- Touches a dock's pin when a garden robot drives in to charge: 1.3 A at 30 V.
- Datum: the axis of a 2.9 mm tapping screw in a plastic boss, and the boss's face as x = 0; x forward, z up. The part lies behind that face.
- The edge of a funnel-shaped opening stands 0.3 mm behind the boss's face, up to z = 15. The opening above it is 16 mm high and reaches 12 mm to one side and 16 mm to the other.
- The pin comes in from the front and stops at x = 8. Its underside lies at z = 20.5 to 21.5, up to 6 mm off centre.
- Supply lead: a 4.8 mm push-on receptacle, from below.
- Rain, dust, several dockings a day for years.
- 40,000 a year.

It has to be spring, conductor and plug in one, so I stamp it from 0.51 mm phosphor bronze strip and plate it with nickel against corrosion. That thickness also suits the receptacle, and a 4.8 x 8 mm tab at the foot takes it directly.

The strip is 14 mm wide, so a pin 6 mm off centre still lands on it. From the screw it runs straight up behind the opening's edge. Since that edge stands 0.3 mm proud, the screw draws the strip against it, and it cannot rattle. Only friction keeps it from turning about the screw, so a jig must hold it upright while the screw is driven; whether it stays so under a pin 6 mm off centre is to be tested.

Just above the edge the strip bends forward by 70° into an 11 mm tongue that rises gently. A second bend of 55° turns the tip down. The arriving pin meets this slope, rides up it and presses the tongue down. The crest is stamped to stand at z = 21.8, but the opening's edge tilts the screwed-down strip back by a good 2°, which lifts the crest, 12 mm ahead, by about 0.5 mm to z = 22.3. So it yields by 0.8 to 1.8 mm, and each docking wipes it clean. That bends the strip to over 400 MPa, so it must be spring-hard. Contact force at the small end is to be tested.

CAD program (FreeCAD, mm):

```python
"""Charging contact."""

import math
import FreeCAD as App
import Part
from FreeCAD import Vector

SMALL = (2.9, 9.5, 2.3, 3.3)
CONTACT_SCREW_Z = 93
CONTACT_W = 14
CONTACT_T = 0.51
CONTACT_BEND_Z = 111.5
CONTACT_TONGUE = 11
CONTACT_ANGLE = 70
CONTACT_FOOT = 6
CONTACT_R = 2
CONTACT_TIP = 5
CONTACT_RAMP = 55
CONTACT_TAB = (4.8, 8)  # a flat tab to DIN 46244, 4.8 x 0.5


def polar(length, angle):
    """A vector in the XZ plane, its angle in degrees from +x toward +z."""
    return Vector(length * math.cos(math.radians(angle)), 0, length * math.sin(math.radians(angle)))


def make_contact():
    """A strip on a plastic boss; its screw draws it against the opening's edge, and the dock's pin rides up the turned-down tip and presses the tongue down. The origin lies on the screw's axis, at the boss's face."""
    rise, t = CONTACT_BEND_Z - CONTACT_SCREW_Z, CONTACT_T
    y = -CONTACT_W / 2
    tongue_angle = 90 - CONTACT_ANGLE
    tip_angle = tongue_angle - CONTACT_RAMP
    bend_centre = Vector(CONTACT_R, y, rise - 3)
    crest_centre = bend_centre + polar(CONTACT_TONGUE, tongue_angle)

    def side(radius):
        """One side of the strip, from foot to tip: its edges, first point and last point."""
        start = Vector(CONTACT_R - radius, y, -CONTACT_FOOT)
        bend = [bend_centre + polar(radius, a) for a in (180, 180 - CONTACT_ANGLE / 2, tongue_angle + 90)]
        crest = [crest_centre + polar(radius, a) for a in (tongue_angle + 90, tongue_angle + 90 - CONTACT_RAMP / 2, tip_angle + 90)]
        end = crest[2] + polar(CONTACT_TIP, tip_angle)
        edges = [
            Part.LineSegment(start, bend[0]).toShape(),
            Part.Arc(*bend).toShape(),
            Part.LineSegment(bend[2], crest[0]).toShape(),
            Part.Arc(*crest).toShape(),
            Part.LineSegment(crest[2], end).toShape(),
        ]
        return edges, start, end

    outer, outer_start, outer_end = side(CONTACT_R + t)
    inner, inner_start, inner_end = side(CONTACT_R)
    tip = Part.LineSegment(outer_end, inner_end).toShape()
    foot = Part.LineSegment(inner_start, outer_start).toShape()
    profile = Part.Wire(outer + [tip] + inner[::-1] + [foot])
    strip = Part.Face(profile).extrude(Vector(0, CONTACT_W, 0))

    tab = Part.makeBox(t, CONTACT_TAB[0], CONTACT_TAB[1], Vector(-t, -CONTACT_TAB[0] / 2, -CONTACT_FOOT - CONTACT_TAB[1]))
    hole = Part.makeCylinder(SMALL[3] / 2, 2, Vector(-1, 0, 0), Vector(1, 0, 0))
    return strip.fuse(tab).removeSplitter().cut(hole)


result = make_contact()
Part.show(result)
```
